A piston is wanted for a greased 38 mm aluminium bore, to push a steel cone forward 32 mm with up to 680 N and 3.3 kN blows, for 3 million strokes. Its datum is the face that rests on the cylinder's end cap. Behind that face the cap has a recess 32 mm wide and 9.5 mm deep, which should be left with little dead air. The cone has a 26.04 mm spigot and seats 4 mm ahead of the datum, held for 16.5 mm. At the end of the stroke two lever tails come through the cone, within a 13 mm circle, and reach up to 7 mm behind its seat. A return spring of 2.1 mm wire, 35.5 mm outside, bears 15.5 mm ahead of the datum and must be kept centred. The seal is a 33 x 2.5 O-ring, and 2,000 pistons are made a year.

I turn it from 6061-T6 bar, with land, groove and cone seat in one chucking so that they run true. A PTFE coating lets it slide directly in the bore and makes it the part that wears first. The cone's seat is masked.

The land is 37.85 mm across and 15.5 mm long. The groove is 33.6 mm in diameter, which squeezes the O-ring by 12%. That is light on purpose, as the spring has to overcome the drag.

A 26 mm bore takes the cone by a light press, and a step at its bottom carries the thrust: a 3.3 kN blow on a ring from 20 to 25 mm, inside the spigot's chamfer, is about 19 MPa. Below the step, a 20 mm pocket 9 mm deep makes room for the tails.

That pocket needs metal behind the datum face. A heel, 30 mm across and 8 mm long, supplies it and fills most of the cap's recess. In front, a 30.6 mm boss centres the spring from inside.

The part in build123d (millimetres):

```python
"""Piston."""

from math import cos, radians, sin, tan
from build123d import *

LEAD_IN = 0.5
BLOCK = 89  # length of the cylinder's housing, from its front shoulder to the rear face that the cap closes
PIVOT_Z = 14.5
BORE = 38
THREAD_DEPTH = 11.5
JAW_OPEN = 7  # degrees, each jaw
CAM_X, CAM_Y, CAM_R = -51, 7.5, 50  # where a shut tail bears on the cone, and its radius there
CONE_ANGLE, CONE_MOUTH, CONE_L = 11, 26.2, 35
CONE_FLARE_L = 1.5
CONE_SPIGOT = 26
PISTON_D, PISTON_L, PISTON_BOSS_L = BORE - 0.15, 15.5, 5
PISTON_HEEL_D, PISTON_HEEL_L = 30, 8  # the heel fills the cap's air room
PISTON_POCKET_D, PISTON_POCKET_Z = 20, -5  # room for the tails' ends
PISTON_GROOVE_D, PISTON_GROOVE_W, PISTON_GROOVE_Z = 33.6, 3.3, 7.5  # a light squeeze: in grease it drags with about 20 N
RETURN_WIRE = 2.1
RETURN_D = 35.5
COIL_PLAY = 0.7  # between the return spring and the boss, which holds it clear of bore and cone
PISTON_BOSS_D = RETURN_D - 2 * RETURN_WIRE - COIL_PLAY


def turned(x, y, angle):
    """The point (x, y), turned about the origin."""
    a = radians(angle)
    return x * cos(a) - y * sin(a), x * sin(a) + y * cos(a)


def outward(slope):
    """The normal of a tail's back where it has this slope."""
    return Vector(turned(0, -1, -slope))


CAM_CENTRE = Vector(CAM_X, -CAM_Y) - outward(CONE_ANGLE) * CAM_R


def cone_apex(opening):
    """Where the cone's apex lies along the body when it touches tails that are open by this angle."""
    touch = Vector(turned(CAM_CENTRE.X, CAM_CENTRE.Y, opening)) + outward(CONE_ANGLE) * CAM_R
    return PIVOT_Z + touch.X + touch.Y / tan(radians(CONE_ANGLE))


CONE_Z = cone_apex(JAW_OPEN) + CONE_MOUTH / 2 / tan(radians(CONE_ANGLE)) + CONE_FLARE_L - CONE_L
PISTON_Z = THREAD_DEPTH - BLOCK  # at rest on the cap's spigot
PISTON_STEP = CONE_Z - PISTON_Z


def spun(outline):
    """A half section of (radius, z) corners, to revolve about Z."""
    with BuildSketch(Plane.XZ) as section:
        Polygon(*outline, align=None)
    return section.sketch


r, boss, seat, top, c = PISTON_D / 2, PISTON_BOSS_D / 2, CONE_SPIGOT / 2, PISTON_L + PISTON_BOSS_L, LEAD_IN
heel, pocket = PISTON_HEEL_D / 2, PISTON_POCKET_D / 2
with BuildPart() as piston:
    revolve(spun([(0, -PISTON_HEEL_L), (heel - c, -PISTON_HEEL_L), (heel, c - PISTON_HEEL_L), (heel, 0), (r - c, 0), (r, c),
                  (r, PISTON_L - c), (r - c, PISTON_L), (boss, PISTON_L), (boss, top - 2 * c), (boss - 2 * c, top),
                  (seat + c, top), (seat, top - c), (seat, PISTON_STEP), (pocket, PISTON_STEP),
                  (pocket, PISTON_POCKET_Z), (0, PISTON_POCKET_Z)]), Axis.Z)
    with BuildSketch(Plane.XZ):  # the seal's groove
        with Locations((PISTON_GROOVE_D / 2, PISTON_GROOVE_Z)):
            Rectangle(r, PISTON_GROOVE_W, align=(Align.MIN, Align.CENTER))
    revolve(axis=Axis.Z, mode=Mode.SUBTRACT)

result = piston.part
```
